Between the shoulder and elbow of a laboratory robot runs a hollow limb. Two collars are bonded into its ends; your part is what joins them.

- Collar spigots: 90.8 mm across and 20 mm long, for a bond line of 0.1 mm.
- Distance between the collars' shoulders: 325 mm.
- Bending: 277 N m at worst; the payload alone gives 61 N m.
- Twisting: 122 N m, if the brake of the roll joint at the elbow end slips.
- Bending stiffness matters more than strength, as the tool is up to a metre further out.
- A loose bundle of wires runs through the middle.
- The forearm, 70 mm thick, folds past with its axis 115 mm away.
- It is knocked in transport and wiped with disinfectant.
- 300 a year.

A straight limb between two fixed spigots calls for stock tube. I take drawn 6061-T6, 95 mm outside with a 2.5 mm wall, sawn to 325 mm. The payload's 61 N m then bends it by M L / (E I) = 61,000 × 325 / (70,000 × 778,000) = 0.36 mrad.

Drawn tube isn't true enough for a 0.1 mm bond, so both ends are bored to 91 mm, 21 mm deep, which is 1 mm more than the spigot. A small chamfer leads the collar in. The wall there is 2 mm, the weakest place: 277 N m gives 21 N/mm², far below what the alloy bears.

Each bond covers π × 91 × 20 = 5,700 mm². Twisting with 122 N m shears it by about 0.5 N/mm².

The forearm passes 32 mm from the tube. White powder coating covers the outside, and the glued ends are masked.

The part in FreeCAD (millimetres):

```python
"""Upper arm tube. Both ends are bored for the collars."""

import FreeCAD as App
import Part
from FreeCAD import Vector

UPPER_ARM = 510
GAP = 1  # between housings that turn on each other
LEAD_IN = 0.5

# barrel's axis to the branch's face
SHOULDER_B = 77
ELBOW_B = 63

# A tube, bonded to a flared collar at its root and a plain one at its tip.
LIMB_WALL = 2.5
END_WALL = 2
LAP = 20
D = 95
FLARE = 20
TIP_LONG = 24


def half_section(*corners):
    """The face that is revolved about Z, from corners (diameter, z)."""
    points = [Vector(d / 2, 0, z) for d, z in corners]
    return Part.Face(Part.makePolygon(points + points[:1]))


start = SHOULDER_B + FLARE
face = UPPER_ARM - ELBOW_B - GAP
bored = D - 2 * END_WALL

end, bore, step = face - TIP_LONG - start, D - 2 * LIMB_WALL, LAP + 1
section = half_section((bored, LEAD_IN), (bored + 2 * LEAD_IN, 0), (D, 0),
                       (D, end), (bored + 2 * LEAD_IN, end), (bored, end - LEAD_IN),
                       (bored, end - step), (bore, end - step - 1), (bore, step + 1), (bored, step))
tube = section.revolve(Vector(0, 0, 0), Vector(0, 0, 1), 360)

result = tube
Part.show(result)
```
